Seals a flat lid on the fender of an outdoor vehicle. A stop button is mounted through the lid, and its contacts and wiring hang below.
- Lid 294 × 360, 6 thick. All positions are from its centre.
- Opening below it in the fender's roof: 230 × 296, corners rounded 12.
- Eight threaded posts, 7.1 across, hold the lid 8 above the roof. They stand at x ±44 and ±95, y ±165.
- There are no screws along the two long sides.
- The seal must stay on the roof when the lid is lifted, and must not show beyond the lid's edge.
- Rain, dust and washing, IP54; frost and sun.
- 40 a year.

The gap is fixed at 8 by the posts, so the seal's free thickness decides how hard it presses. Closed-cell foam of 12 is squeezed by a third. That gives it enough spring to follow the lid along the long sides, where nothing pulls it down.

The ring is laser cut in one piece, so it has no joints to leak, and it needs no cutting tool. Outside it measures 286 × 356 and stays 4 and 2 inside the lid's edges. Inside it matches the opening. That leaves a land of 28 at the sides and 30 at the ends.

Holes of 9 pass the posts with about 1 to spare all round, and 12.5 of foam remains between them and the opening. An adhesive face keeps the ring on the roof.

The part in FreeCAD (millimetres):

```python
"""Lid gasket."""

import FreeCAD as App
import Part
from FreeCAD import Vector

LID = (294, 360)


def panel(width, height, radius, thickness):
    box = Part.makeBox(width, height, thickness, Vector(-width / 2, -height / 2, 0))
    upright = [e for e in box.Edges if abs(e.CenterOfMass.z - thickness / 2) < 1e-4]
    return box.makeFillet(radius, upright)


def holes(points, diameter, depth):
    return [Part.makeCylinder(diameter / 2, depth, Vector(u, v, 0)) for u, v in points]


LID_SCREWS = [(u, v) for v in (-165, 165) for u in (-95, -44, 44, 95)]
LID_WINDOW = (230, 296)
LID_GASKET_T = 12
outside = (LID[0] - 8, LID[1] - 4, 6)
window = (*LID_WINDOW, 12)
screws = LID_SCREWS
thickness = LID_GASKET_T
hole = 9

gasket = panel(*outside, thickness).cut(panel(*window, thickness))
gasket = gasket.cut(holes(screws, hole, thickness))

result = gasket
Part.show(result)
```
